The right side of an outdoor robot's hull holds two wheel motors, floor, lid and both end covers; 1,000 a year. From the middle of its outer face, x along, z up, the panels' outsides follow (±147.7, -54), (±177.5, -29), (±177.5, 5) and (±119.1, 54); they are 1.5 mm thick with a 0.08 mm coat, and their M3 screws lie 7.5 mm inboard, at x ±46 and ±138 below, ±62 and ±107.5 above, mid-length on each slope, and z -13 on the ends. Motor shafts lie at x ±121, z -39, each in a 12 mm boss, with a gearbox face centred 7 mm higher that has six M3 threads on a 31 mm circle, two level with its centre, 3 mm deep at most; each wheel brings 34 N at 40.5 mm outboard, 20 N sideways 65 mm below the shaft, and 2.5 N·m; accessory holes are wanted.

One sheet of 1.5 mm DC01 can hold the motors and carry every panel if all eight edges are folded in. It is cut by laser and bent on the brake to a 1.5 mm inside radius. The flanges are 12.5 mm high and stop 0.5 mm from each end of their edge, so that neighbours do not meet.

Their outer faces lie 1.7 mm inside the hull's outline: 1.5 mm for the panel and 0.2 mm for two powder coats. The sheet holds only three turns of M3, so fourteen 4.2 mm holes take clinch nuts.

Each motor has a 13 mm hole for its boss and six of 3.4 mm. An M3 x 5 screw with a 0.8 mm spring washer enters the gearbox by 2.7 mm, inside its limit.

The accessory holes are 12, 4 and 3.2 mm, with one slot, and their outer edges are broken by 0.3 mm.

The part in build123d (millimetres):

```python
"""Right wall, drawn lying on its outer face: from the middle of that face x runs along, y is the brief's z, and z points into the hull."""

from functools import cache
from math import cos, radians, sin, tan
from build123d import *

HULL_L, HULL_W, HULL_H = 355, 180, 108
CLEARANCE = 50
UPPER_SLOPE, UPPER_DROP = 40, 49
LOWER_SLOPE, LOWER_RISE = 40, 25
SHEET = 1.5
BEND_R = 1.5
FIT = 0.2  # between the walls' flanges and the panels on them, which the two powder coats fill
FLANGE = 12.5
FLANGE_GAP = 0.5  # from each end of a flange to the wall's corner
EDGE_BREAK = 0.3  # on the floor and walls, which are too long to be tumbled like the other panels
HULL_Z = CLEARANCE + HULL_H / 2
WALL_FLAT = 2 * SHEET + FIT + BEND_R  # from the hull's outline to where a wall's bends begin
M3_CLEAR = 3.4
CLINCH_HOLE = 4.2
SCREW_Y = 82.5
LID_SCREW_X, STRIP_SCREW_X = 62, 107.5
FLOOR_SCREW_X = (-138, -46, 46, 138)
FACE_Z = 91  # screws and ports of the end face
BIG_HOLE, PIN_HOLE, SMALL_HOLE = 12, 4, 3.2
PIN_EDGE = 9.5
UPPER_PITCH, LOWER_PITCH = 72.5, 61
BIG_SHIFT, SMALL_SHIFT = (-2.5, 13), (22, 19.5)  # from the pin hole: along, inward
SLOT_L, SLOT_X = 12, 111
STATION, STATION_HOLES = (-146, 101.5), 12
CORNER_HOLES = ((-169.5, 103), (-169.5, 79.5), (150, 118), (161, 112))
WHEELBASE = 242
TYRE_D = 130
AXLE_Z = TYRE_D / 2
SHAFT_OFF = 7
BOSS_HOLE = 13
MOTOR_PCD = 31
MOTOR_SCREWS = 6
DOWN = Align.CENTER, Align.CENTER, Align.MAX


def hull_outline(inset=0):
    """The hull's eight corners in side view, about its middle, anticlockwise from the lower rear one."""
    end, top = HULL_L / 2 - inset, HULL_H / 2 - inset
    low, high = inset * tan(radians(LOWER_SLOPE / 2)), inset * tan(radians(UPPER_SLOPE / 2))
    rear = [
        (HULL_L / 2 - LOWER_RISE / tan(radians(LOWER_SLOPE)) - low, -top),
        (end, LOWER_RISE - HULL_H / 2 + inset * tan(radians(45 - LOWER_SLOPE / 2))),
        (end, HULL_H / 2 - UPPER_DROP - inset * tan(radians(45 - UPPER_SLOPE / 2))),
        (HULL_L / 2 - UPPER_DROP / tan(radians(UPPER_SLOPE)) - high, top),
    ]
    return [Vector(x, z) for x, z in rear + [(-x, z) for x, z in reversed(rear)]]


def flange_roots():
    """Where each of a wall's eight flanges leaves the flat: start, end and the way out."""
    corners = hull_outline(WALL_FLAT)
    roots = []
    for a, b in zip(corners, corners[1:] + corners[:1]):
        along = (b - a).normalized()
        roots.append((a + along * FLANGE_GAP, b - along * FLANGE_GAP, Vector(along.Y, -along.X)))
    return roots


def cover_seats():
    """The rear cover's screws in side view, about the hull's middle: place and the way out."""
    foot, chin, brow, top = hull_outline()[:4]
    places = (foot + chin) / 2, Vector(HULL_L / 2, FACE_Z - HULL_Z), (brow + top) / 2, Vector(STRIP_SCREW_X, HULL_H / 2)
    return [(place, root[2]) for place, root in zip(places, flange_roots())]


def panel_seats():
    """All panel screws of one side: covers, lid, floor."""
    covers = [(Vector(end * p.X, p.Y), Vector(end * n.X, n.Y)) for end in (-1, 1) for p, n in cover_seats()]
    lid = [(Vector(end * LID_SCREW_X, HULL_H / 2), Vector(0, 1)) for end in (-1, 1)]
    return covers + lid + [(Vector(x, -HULL_H / 2), Vector(0, -1)) for x in FLOOR_SCREW_X]


def ring(centre, d, count):
    return [(centre[0] + d / 2 * cos(radians(360 * k / count)), centre[1] + d / 2 * sin(radians(360 * k / count))) for k in range(count)]


def wall_holes():
    """A wall's round holes about the hull's middle: x, height, diameter."""
    holes = [(0, AXLE_Z - HULL_Z, PIN_HOLE)]
    for way, pitch, count in ((1, UPPER_PITCH, 4), (-1, LOWER_PITCH, 2)):
        for k in range(count):
            x, z = (k - (count - 1) / 2) * pitch, way * (HULL_H / 2 - PIN_EDGE)
            holes += [(x + BIG_SHIFT[0], z - way * BIG_SHIFT[1], BIG_HOLE), (x + SMALL_SHIFT[0], z - way * SMALL_SHIFT[1], SMALL_HOLE)]
            if abs(x - SLOT_X) > SLOT_L:
                holes.append((x, z, PIN_HOLE))
    holes.append((STATION[0], STATION[1] - HULL_Z, BIG_HOLE))
    holes += [(x, z - HULL_Z, SMALL_HOLE) for x, z in (*ring(STATION, MOTOR_PCD, STATION_HOLES), *CORNER_HOLES)]
    for x in (-WHEELBASE / 2, WHEELBASE / 2):
        holes.append((x, AXLE_Z - HULL_Z, BOSS_HOLE))
        holes += [(*at, M3_CLEAR) for at in ring((x, AXLE_Z + SHAFT_OFF - HULL_Z), MOTOR_PCD, MOTOR_SCREWS)]
    return holes


def flange_section(start, end, out, height):
    """The section of a flange that is bent up from the edge start to end of a flat, at the edge's start."""
    outer = BEND_R + SHEET
    with BuildSketch(Plane(start, x_dir=out, z_dir=start - end), mode=Mode.PRIVATE) as section:
        with BuildLine():
            RadiusArc((0, 0), (outer, outer), -outer)
            Polyline((outer, outer), (outer, height), (BEND_R, height), (BEND_R, outer))
            RadiusArc((BEND_R, outer), (0, SHEET), BEND_R)
            Line((0, SHEET), (0, 0))
        make_face()
    return section.sketch


@cache
def make_right_wall():
    with BuildPart() as wall:
        with BuildSketch():
            Polygon(*hull_outline(WALL_FLAT), align=None)
            for x, z, d in wall_holes():
                with Locations((x, z)):
                    Circle(d / 2, mode=Mode.SUBTRACT)
            with Locations((SLOT_X, HULL_H / 2 - PIN_EDGE)):
                SlotOverall(SLOT_L, PIN_HOLE, mode=Mode.SUBTRACT)
        extrude(amount=SHEET)
        open_holes = [hole for hole in wall.faces().sort_by(Axis.Z)[0].inner_wires() if round(hole.bounding_box().size.X, 1) != M3_CLEAR]  # the motor screws cover theirs
        chamfer([edge for hole in open_holes for edge in hole.edges()], EDGE_BREAK)
        for start, end, out in flange_roots():
            extrude(flange_section(start, end, out, FLANGE), (end - start).length, (end - start).normalized())
        with Locations(*[Plane(place + Vector(0, 0, HULL_W / 2 - SCREW_Y), z_dir=out) for place, out in panel_seats()]):
            Cylinder(CLINCH_HOLE / 2, 3 * SHEET, align=DOWN, mode=Mode.SUBTRACT)
    return wall.part


result = make_right_wall()
```
